We measure oxygen and temperature in the generator set's exhaust, in an upright mild steel tube of 141 outside diameter and 3 mm wall. Each probe needs a threaded seat in the side of that tube, square to its axis. The tube will be drilled to suit your part.

Both probes have an M18 × 1.5 thread, 11 mm long, under a hexagon of 25.4 across its corners, which must bear fully on the seat. Below the hexagon the oxygen probe reaches 32 mm and the thermocouple 70 mm. The oxygen probe's tip should stand at least 15 mm inside the tube's wall. A spanner must get round the hexagon.

The gas is at about 600 °C and must not leak. Probes wear out and are changed in the field, so the thread has to stay true. Two a set makes 300 a year.

A 3 mm wall holds two turns of an M18 × 1.5 thread, so the probe needs a thicker seat. This is a plain round boss, turned and parted from S235 bar, which welds well to the mild steel tube.

It is 18 mm long. Twelve stand outside the tube: that holds all 11 mm of the probe's thread and lifts the hexagon clear of the weld. The other six pass through the wall and end 3 mm inside it, so that the boss fills its hole all round although the tube is curved. The oxygen probe's tip then stands 32 - 12 - 3 = 17 mm inside the wall.

The diameter is 27.92, for a drilled hole of 28. The 1 mm chamfer leaves a flat of 25.9, just enough for the hexagon's 25.4, and there are 5 mm of steel round the thread.

The M18 × 1.5 thread is tapped right through after welding, because the heat would pull a finished one out of round.

The part in FreeCAD (millimetres):

```python
"""Probe boss."""

import FreeCAD as App
import Part
from FreeCAD import Vector

RUN = 0.08

PROBE_BOSS_D = 28
PROBE_BOSS_H = 12
PROBE_THREAD_D = 18  # tapped, pitch 1.5

length = PROBE_BOSS_H + 6
base = Vector(0, 0, -length)

boss = Part.makeCylinder((PROBE_BOSS_D - RUN) / 2, length, base)
boss = boss.makeChamfer(1, [e for e in boss.Edges if isinstance(e.Curve, Part.Circle)])
probe_thread = Part.makeCylinder(PROBE_THREAD_D / 2, length, base)

result = boss.cut(probe_thread)
Part.show(result)
```
